The deck closes a drone's body and carries two battery packs side by side, each 48 × 255 mm and 1.35 kg. They lie on two rubber pads, 20 × 170 mm and 4 mm thick, glued to the deck at x = ±24. Datum: the craft's middle, x right, y to the tail.

Under it lie four 25 mm square arms, clamped to a second plate 25 mm below by M3 screws at (±39.0, ±88.7) and (±59.7, ±96.2). Arm tabs, 8 × 3 mm, come up at (±37.1, ±102.9), turned 20° from x along each arm. M3 posts stand at (±16, −172), (0, −121), (±42, 8), (±42, ±62) and (±16, 150). Pack stops have 3 mm pegs at (±36, ±62). Two 20 mm straps go round both packs at y = −30 and 45.

A camera pivots at (0, −162), 12.5 mm below the deck. Its 16 mm lens reaches 19.5 mm forward and tilts 30° up. A cable holder's wall begins at y = 156.5.

Each arm lifts 76 N at (±180, ±140). Boards below, at y = −103 to −61, −28 to 28 and 61 to 103, need air. Yearly need: 600.

Deck and lower plate take each arm's bending as a pair of opposite forces: 76 N × 128 mm / 28 mm = 347 N in the plate at the outer screw. An ear 42 mm wide and 3 mm thick, less a 3.2 mm hole, carries that at under 3 MPa. Stiffness and weight therefore decide, and 3 mm 6061-T6, routed and anodised, gives both at a modest price.

I pocket the underside 2 mm deep between the fastenings and leave the top flat for the packs' pads, which keep the packs off the screw heads. Three windows 18 mm wide along the middle give air to the middle and rear boards, through the 4 mm gap under the packs. The front boards have no window above them; their air comes through the lower plate and the body's open sides.

At 30° the lens rises 16.7 mm above its pivot, through the deck's plane, so the nose has a 17 mm notch. Strap slots of 24 × 3 mm lie just inside the packs' outer sides, which makes the straps pull the packs down and together. The tail ends at y = 156, clear of the cable holder's wall.

The model, in CadQuery:

```python
"""Deck. z = 0 is its underside, 12.5 mm above the craft's middle."""

import math
import cadquery as cq

SIDES = (-1, 1)
MOTOR_X, MOTOR_Y = 180, 140
SWEEP = 20  # of each arm from the cross axis
CORNERS = {"front left": (-1, -1), "front right": (1, -1), "rear right": (1, 1), "rear left": (-1, 1)}
PLATE = 3
TUBE = 25
INNER = TUBE / 2  # inner face of every plate that lies on a tube
M3_HOLE = 3.2
RELIEF = 2.2  # dog-bone in a routed corner that takes a square edge
TUBE_ROOT = -156
BOLT_END, BOLT_PITCH = 6, 22
BOLT_STATIONS = [BOLT_END + k * BOLT_PITCH for k in range(2)]  # from either end of a tube
ROOT_UPRIGHT = [TUBE_ROOT + a for a in BOLT_STATIONS]
ROOT_TAB_AT, ROOT_TAB = -147, 8  # tabs of the root cheek locate the arm in bottom plate and deck
TAB_PLAY = 0.15
WAIST = 50  # half width
ROOT_EAR_END, ROOT_EAR_HALF, ROOT_EAR_CHAMFER = -122, 21, 5
NECK = 44  # half width where the gussets of nose and tail leave the arm roots
NOSE_EDGE = [(5, -162.5), (8.5, -167.5), (8.5, -175.5), (12.5, -179.5), (20, -179.5), (25, -174.5), (25, -162), (23, -153), (25, -146), (21, -132), (21, -127)]
TAIL_EDGE = [(31, 127), (31, 146), (21, 156)]
EDGE_R, NECK_R, WAIST_R = 3, 12, 20
POST_X, NOSE_POST_Y = 16, -172
TAIL_POST_Y = 150
WAIST_POST_X, WAIST_POST_Y, CORNER_POST_Y = 42, 8, 62
PLAIN_POSTS = [*[(s * POST_X, NOSE_POST_Y) for s in SIDES], (0, -121), *[(s * WAIST_POST_X, WAIST_POST_Y) for s in SIDES]]
TAIL_POSTS = [(s * POST_X, TAIL_POST_Y) for s in SIDES]  # the cable holder is screwed on top of them
CORNER_POSTS = [(sx * WAIST_POST_X, sy * CORNER_POST_Y) for sx, sy in CORNERS.values()]  # a pack stop is screwed on top of each, and a leg bracket under it
BODY_POSTS = PLAIN_POSTS + TAIL_POSTS + CORNER_POSTS
TIE_SLOT, TIE_SLOT_YS = (9, 2.2), (-156, -160)
DECK_WINDOWS = [(0, -30, 18, 44), (0, 24, 18, 44), (0, 82, 18, 52)]  # x, y, width, length
WINDOW_R = 4
POCKET_DEPTH = 2  # pockets lighten both plates from below; every screw, standoff, bracket and arm keeps its full seat
DECK_POCKETS = [*[(s * 25, y, 26, 36) for s in SIDES for y in (-39, 0, 39)], *[(s * 14, y, 24, length) for s in SIDES for y, length in ((-86, 52), (130, 24))], (0, -139, 30, 26)]
STOP_PEG_AT = 6
STRAP_YS = (-30, 45)
STRAP_SLOT_X, STRAP_SLOT = 43, (3, 24)


def beside_arm(along, across):
    """Plan position of a point of the rear right arm; across is positive toward the tail."""
    c, s = math.cos(math.radians(SWEEP)), math.sin(math.radians(SWEEP))
    return MOTOR_X + along * c - across * s, MOTOR_Y + along * s + across * c


def arm_edge_at(x, across):
    """Where a line along the rear right arm reaches x."""
    x0, y0 = beside_arm(0, across)
    return x, y0 + (x - x0) * math.tan(math.radians(SWEEP))


ROOT_SCREWS = [(sx * x, sy * y) for sx, sy in CORNERS.values() for x, y in (beside_arm(a, 0) for a in ROOT_UPRIGHT)]


def body_outline():
    """The outline that deck and bottom plate share."""
    shoulder = ROOT_EAR_END - ROOT_EAR_CHAMFER
    ear = [arm_edge_at(WAIST, -ROOT_EAR_HALF), beside_arm(shoulder, -ROOT_EAR_HALF), beside_arm(ROOT_EAR_END, ROOT_EAR_CHAMFER - ROOT_EAR_HALF),
           beside_arm(ROOT_EAR_END, ROOT_EAR_HALF - ROOT_EAR_CHAMFER), beside_arm(shoulder, ROOT_EAR_HALF), arm_edge_at(NECK, ROOT_EAR_HALF)]
    right = [*NOSE_EDGE, *[(x, -y) for x, y in reversed(ear)], *ear, *TAIL_EDGE]
    points = [*right, *[(-x, y) for x, y in reversed(right)]]
    outline = cq.Wire.makePolygon([cq.Vector(x, y, 0) for x, y in points], close=True)
    outline = outline.fillet2D(EDGE_R, [v for v in outline.Vertices() if round(abs(v.X), 2) not in (WAIST, NECK)])
    for x, radius in ((WAIST, WAIST_R), (NECK, NECK_R)):  # the arms' bending load passes these corners
        outline = outline.fillet2D(radius, [v for v in outline.Vertices() if round(abs(v.X), 2) == x])
    return outline


def root_mortise():
    """Cutter for the mortise of a root cheek, centred on the origin."""
    length, width = ROOT_TAB + 2 * TAB_PLAY, PLATE + 2 * TAB_PLAY
    mortise = cq.Workplane("XY").rect(length, width).extrude(PLATE)
    for side in SIDES:
        corners = [(s * (length - 1.4) / 2, side * (width - 1.4) / 2) for s in SIDES]
        mortise = mortise.union(cq.Workplane("XY").pushPoints(corners).circle(RELIEF / 2).extrude(PLATE))
    return mortise


def pocket(x, y, width, length, depth):
    """Cutter with rounded corners, from the underside up."""
    return (
        cq.Workplane("XY")
        .box(width, length, depth, centered=(True, True, False))
        .edges("|Z")
        .fillet(WINDOW_R)
        .translate((x, y, 0))
    )


screws = [*BODY_POSTS, *ROOT_SCREWS, *[(x - math.copysign(STOP_PEG_AT, x), y) for x, y in CORNER_POSTS]]
deck = (
    cq.Workplane("XY")
    .add(body_outline())
    .toPending()
    .extrude(PLATE)
)
deck = deck.cut(cq.Workplane("XY").pushPoints(screws).circle(M3_HOLE / 2).extrude(PLATE))
deck = deck.cut(
    cq.Workplane("XY")
    .pushPoints([(s * (STRAP_SLOT_X + STRAP_SLOT[0] / 2), y) for s in SIDES for y in STRAP_YS])
    .slot2D(STRAP_SLOT[1], STRAP_SLOT[0], 90)
    .extrude(PLATE)
)
deck = deck.cut(
    cq.Workplane("XY")
    .pushPoints([(s * POST_X, y) for s in SIDES for y in TIE_SLOT_YS])
    .slot2D(*TIE_SLOT)
    .extrude(PLATE)
)

# mortises for the root cheeks
tab_x, tab_y = beside_arm(ROOT_TAB_AT, INNER + PLATE / 2)
for sx, sy in CORNERS.values():
    deck = deck.cut(root_mortise().rotate((0, 0, 0), (0, 0, 1), sx * sy * SWEEP).translate((sx * tab_x, sy * tab_y, 0)))

for window in DECK_WINDOWS:
    deck = deck.cut(pocket(*window, PLATE))
for layout in DECK_POCKETS:
    deck = deck.cut(pocket(*layout, POCKET_DEPTH))

result = deck
```
